A drone's compass and satellite antenna stand on a thin rod, away from the motor currents. This part joins the rod to the deck below and, turned over, to the antenna above.

Datum: the mounting face, on the rod's axis.

- Deck and antenna each take three M3 screws, 10 mm from the axis at 20, 160 and 270 degrees. Screw heads are 5.7 mm across.
- The rod is 6 mm thick and ends 4 mm from the datum. It has a flat 0.5 mm deep, facing 90 degrees and centred 12 mm from the datum.
- The flat must set the compass's heading.
- A snag may pull with 50 N sideways, 124 mm above the deck.
- Nothing magnetic.
- At most 32 mm across and 25 mm high.
- Outdoors; 400 a year.

Nearly everything here is round and shares one axis, so the foot is turned from 6061-T6, and the four cross and flange holes are drilled in a jig. Aluminium leaves the compass alone.

The flange is 28 mm across and 3 mm thick, which puts the screw heads fully on it. The boss is 13 mm across: the heads clear it by 0.65 mm, and it leaves a 3.4 mm wall round the rod.

The rod stands on a 4 mm floor in a 6.15 mm bore, 14 mm deep, so its height needs no setting. An M3 thread through the boss, 12 mm up, takes a grub screw onto the rod's flat. With the uneven spacing of the flange holes, this lets the compass go on one way only.

The snag's 50 N × 124 mm = 6.2 N m tips the foot about its flange edge and pulls less than 250 N on the worst screw.

The part in build123d (millimetres):

```python
"""Mast foot."""

from math import cos, radians, sin
from build123d import *

M3 = 3
M3_CLEAR = 3.4
TUBE_PLAY = 0.15  # of a drawn tube or rod in its bore
EDGE = 0.5  # chamfer on the outer edges of flange and boss
MAST_D = 6
FOOT_D, FOOT_T, FOOT_BOSS, FOOT_H, FOOT_FLOOR, FOOT_CIRCLE, FOOT_GRUB = 28, 3, 13, 18, 4, 20, 12
UP = (Align.CENTER, Align.CENTER, Align.MIN)
DOWN = (Align.CENTER, Align.CENTER, Align.MAX)
CUT = Mode.SUBTRACT


def polar(r, degrees):
    return r * cos(radians(degrees)), r * sin(radians(degrees))


def facing(point, way):
    """A place at point whose z looks along way."""
    return Location(Plane(point, z_dir=way))


def half_section(points, plane=Plane.XZ):
    with BuildSketch(plane) as section:
        Polygon(*points, align=None)
    return section.sketch


FOOT_HOLES = [polar(FOOT_CIRCLE / 2, a) for a in (270, 20, 160)]  # unequal, so that a compass goes on one way only

with BuildPart() as foot:
    revolve(half_section([(0, 0), (FOOT_D / 2, 0), (FOOT_D / 2, FOOT_T - EDGE), (FOOT_D / 2 - EDGE, FOOT_T), (FOOT_BOSS / 2, FOOT_T),
                          (FOOT_BOSS / 2, FOOT_H - EDGE), (FOOT_BOSS / 2 - EDGE, FOOT_H), (0, FOOT_H)]), Axis.Z)
    with Locations((0, 0, FOOT_H)):
        Cylinder((MAST_D + TUBE_PLAY) / 2, FOOT_H - FOOT_FLOOR, align=DOWN, mode=CUT)
    with Locations(*FOOT_HOLES):
        Cylinder(M3_CLEAR / 2, FOOT_T, align=UP, mode=CUT)
    with Locations(facing((0, 0, FOOT_GRUB), (0, 1, 0))):
        Cylinder(M3 / 2, FOOT_BOSS, align=UP, mode=CUT)

result = foot.part
```
